- Closes one side and half the front of a medical cart; comes off from outside for service. 50 a year.
- Datum: arm's axis at floor level; x forward, y to this side, z up.
- Four steel posts end at y = 312, tapped M5, at (x, z) = (-735, 230), (-735, 680), (-165, 230), (-165, 850). They are welded, so place them within 0.7 mm.
- Deck: edge at y = 311, front at x = 121, front corners R140. The cover's top edge follows its slope: z = 1000 + 0.335x.
- Front recess, open to the side: back at x = -124, floor z = 217 - 0.38x, roof z = 835 + 0.60x.
- The opposite cover meets it at y = 0.
- Rear door's outer face: x = -767.
- A split M50 hose gland at (-300, 760), 20 mm thread with a 10 mm nut.

Fifty large covers a year don't pay for an injection mould, and the shape is a flat side with one upright bend. So I cut it from ABS sheet on a router and bend it hot over a form. A laser would melt the edge of so thick a sheet, and ABS gives off hydrogen cyanide under it.

The sheet is 8 mm thick: stiff over the long spans between the side's four screws, and still inside the 10 mm that the gland's thread leaves beside its nut. The bend has a 130 mm outer radius, which leaves 122 inside and clears the deck's R140 corners.

The recess cuts the front into two bands, one under it and one over it. Both belong to the same sheet and run round to 0.5 mm short of the middle, so the two covers show a 1 mm seam. At the rear the side runs to x = -775, past the door's face.

Each band has a screw of its own beside the seam, at y = 20 and z = 100 or 975. Without it the band is a free arm of about 550 mm, from the screws at x = -165 round to the seam, and a forward pull of only 10 N there moves it some 20 mm. The M5 screw goes into a tapped steel tongue, 5 mm thick, 60 high and 80 long. I ask the opposite cover's designer to glue one inside the end of each of that cover's bands, so that it reaches 40 mm past the seam. Screwed together, the two covers' bands brace each other, and the same pull moves them only a few millimetres. The cover still comes off from outside.

The screw holes are 6.5 mm, giving M5 screws 0.75 mm each way for the welded posts and the glued tongues. The gland's hole is 50.5 mm.

The model, in FreeCAD:

```python
"""Far shell."""

import math
import FreeCAD as App
import Part
from FreeCAD import Vector

CLEAR = {3: 3.4, 4: 4.5, 5: 5.5, 6: 6.6, 8: 9, 12: 13}
CART_HALF, CART_REAR, CART_FRONT, CART_CORNER, SHELL_T = 320, -775, 130, 130, 8
DECK_SLOPE, SHELL_TOP, SHELL_LOW, SHELL_REAR_LOW = 18.5, 1000, 30, 124  # the shell's top edge is taken at x = 0
RECESS_X, RECESS_TOP, RECESS_SLOPE, SHELF_Z, SHELF_SLOPE, RECESS_R = -124, 835, 31, 217, -21, 60
POST_X = (-735, -165)
SHELL_POSTS = [(POST_X[0], 230), (POST_X[0], 680), (POST_X[1], 230), (POST_X[1], 850)]  # the far shell comes off from outside
SEAM_SCREWS = [(20, 100), (20, 975)]  # y and z: each holds a front band's end to a tongue on the opposite cover
HOSE_OUT = (-300, 760)
HOSE_GLAND = (50, 60, 48, 20, 10)  # M50 x 1.5: thread, across flats, height, the thread's length, the nut's height


def tan(angle):
    return math.tan(math.radians(angle))


def outline(points, y):
    """A face through (x, z) points at that y; a third number rounds that corner."""
    spots, edges, corners = [Vector(p[0], y, p[1]) for p in points], [], []
    for k, p in enumerate(points):
        size, at = p[2] if len(p) > 2 else 0, spots[k]
        if not size:
            corners.append((at, at, None))
            continue
        back, on = (spots[k - 1] - at).normalize(), (spots[(k + 1) % len(spots)] - at).normalize()
        half = back.getAngle(on) / 2
        leg = size / math.tan(half)
        a, b = at + back * leg, at + on * leg
        crown = at + (back + on).normalize() * (size / math.sin(half) - size)
        corners.append((a, b, Part.Arc(a, crown, b).toShape()))
    for k, (_, leaves, edge) in enumerate(corners):
        if edge:
            edges.append(edge)
        arrives = corners[(k + 1) % len(corners)][0]
        if (arrives - leaves).Length > 1e-6:
            edges.append(Part.LineSegment(leaves, arrives).toShape())
    return Part.Face(Part.Wire(edges))


def bore(d, depth, at, out):
    """A hole's cutter, down from a place on the outside; it stands 1 mm proud at both ends."""
    return Part.makeCylinder(d / 2, depth + 2, at + out, out * -1)


def shell_top(x):
    return SHELL_TOP + x * tan(DECK_SLOPE)


def recess_top(x):
    return RECESS_TOP + x * tan(RECESS_SLOPE)


def shelf(x):
    return SHELF_Z + x * tan(SHELF_SLOPE)


CORNER_X, CORNER_Y = CART_FRONT - CART_CORNER, CART_HALF - CART_CORNER


def across(angle, low, high):
    """The section of a front band, at that angle round the corner."""
    s, c = math.sin(math.radians(angle)), math.cos(math.radians(angle))
    x = CORNER_X + (CART_CORNER - SHELL_T / 2) * s
    r0, r1 = CART_CORNER - SHELL_T, CART_CORNER
    points = [Vector(CORNER_X + r * s, CORNER_Y + r * c, z)
              for r, z in ((r0, low(x)), (r1, low(x)), (r1, high(x)), (r0, high(x)))]
    return Part.makePolygon(points + points[:1])


def bend(low, high):
    return Part.makeLoft([across(angle, low, high) for angle in range(0, 91, 9)], True, False, False, 8)


def straight(low, high):
    return Part.Face(across(90, low, high)).extrude(Vector(0, 0.5 - CORNER_Y, 0))


def make_far_shell():
    side_view = [(CORNER_X, shell_top(CORNER_X)), (CART_REAR, shell_top(CART_REAR), 30), (CART_REAR, SHELL_REAR_LOW, 100), (-60, SHELL_LOW, 400), (CORNER_X, SHELL_LOW),
                 (CORNER_X, shelf(CORNER_X)), (RECESS_X, shelf(RECESS_X), RECESS_R), (RECESS_X, recess_top(RECESS_X), RECESS_R), (CORNER_X, recess_top(CORNER_X))]
    side = outline(side_view, CART_HALF - SHELL_T).extrude(Vector(0, SHELL_T, 0))

    # the two bands that run round the front; the lower bend is made 10 mm too deep and trimmed flat
    below = Part.makeBox(CART_CORNER + 20, CART_CORNER + 20, 40, Vector(CORNER_X - 10, CORNER_Y - 10, SHELL_LOW - 40))
    low_bend = bend(lambda x: SHELL_LOW - 10, shelf).cut(below)
    bands = [low_bend, straight(lambda x: SHELL_LOW, shelf),
             bend(recess_top, shell_top), straight(recess_top, shell_top)]
    shell = side.multiFuse(bands).removeSplitter()

    out, front = Vector(0, 1, 0), Vector(1, 0, 0)
    holes = [bore(HOSE_GLAND[0] + 0.5, SHELL_T, Vector(HOSE_OUT[0], CART_HALF, HOSE_OUT[1]), out)]
    holes += [bore(CLEAR[5] + 1, SHELL_T, Vector(x, CART_HALF, z), out) for x, z in SHELL_POSTS]
    holes += [bore(CLEAR[5] + 1, SHELL_T, Vector(CART_FRONT, y, z), front) for y, z in SEAM_SCREWS]
    return shell.cut(holes)


result = make_far_shell()
Part.show(result)
```
